On a walking robot's mast, a flat bar 30 mm wide, this part holds a 15 g optical sensor that looks forward past the mast's edge. From the mast's centre line, its back face and the sensor's middle height, the mast has two 4.5 mm holes on the centre line, 14 mm above and below, whose M4 bolts also clamp a flat 3 mm leg behind this part from 7 mm left to 19 mm right; the sensor's mounting face stands 35 mm to the right and faces right, with two M3 holes 16 mm behind the mast, one above the other 25.4 mm apart. Space is free for 25 mm above and below the middle; loads are only the jolts of walking, and we need one a year.

Two faces at right angles, one on the mast and one for the sensor, make this a simple angle. It is cut by laser from 2 mm 5052, which folds well at a 4 mm inside radius, and bent once.

The foot is 50 mm long, so it reaches from the sensor's face across the full 30 mm of the mast. The bend ends 29 mm from the centre line, 10 mm clear of the leg clamped behind, so that leg lies flat.

The other face is 28 mm deep, with the sensor's 3.4 mm holes 16 mm from the heel, well clear of the bend. The sensor then looks past the mast's edge with 20 mm to spare.

A width of 42 mm covers both hole pairs, 28 and 25.4 mm apart, and stays within the free height. The free corners of the sensor's face are rounded to 4 mm.

The model, in build123d:

```python
"""Mast bracket.

Drawn lying on its foot: x runs along the bend, which is upright on the robot, from the sensor's middle height;
y from the sensor's face across the mast, whose centre line is at y = 35; z rearward from the mast's back face.
"""

from build123d import *

HOLE_M3 = 3.4
HOLE_M4 = 4.5
CORNER = 2
SHEET, SHEET_R = 2, 4
BAR_W = 30
SENSOR_HOLES = 25.4
BRACKET_W = 42
BRACKET_FOOT = 28
MAST_SENSOR_X = 35
MAST_SENSOR_Y = 16
MAST_BOLT = 14


def folded(corners, thickness, radius):
    """The section of folded sheet whose middle line runs through the corners."""
    with BuildSketch() as section:
        with BuildLine():
            FilletPolyline(*corners, radius=radius + thickness / 2)
        trace(line_width=thickness)
    return section.sketch


def angle_section(foot, height, thickness, radius):
    """An L in the YZ plane: its heel at the origin, the foot along y, the leg up z."""
    half = thickness / 2
    return Plane.YZ * folded([(foot, half), (half, half), (half, height)], thickness, radius)


with BuildPart() as bracket:
    extrude(angle_section(MAST_SENSOR_X + BAR_W / 2, BRACKET_FOOT, SHEET, SHEET_R), amount=BRACKET_W / 2, both=True)
    fillet(bracket.edges().filter_by(Axis.Y).group_by(Axis.Z)[-1], 2 * CORNER)
    with Locations(*[(s * MAST_BOLT, MAST_SENSOR_X) for s in (-1, 1)]):
        Hole(HOLE_M4 / 2)
    with Locations(*[Plane.XZ * Pos(s * SENSOR_HOLES / 2, MAST_SENSOR_Y) for s in (-1, 1)]):
        Hole(HOLE_M3 / 2)

result = bracket.part
```
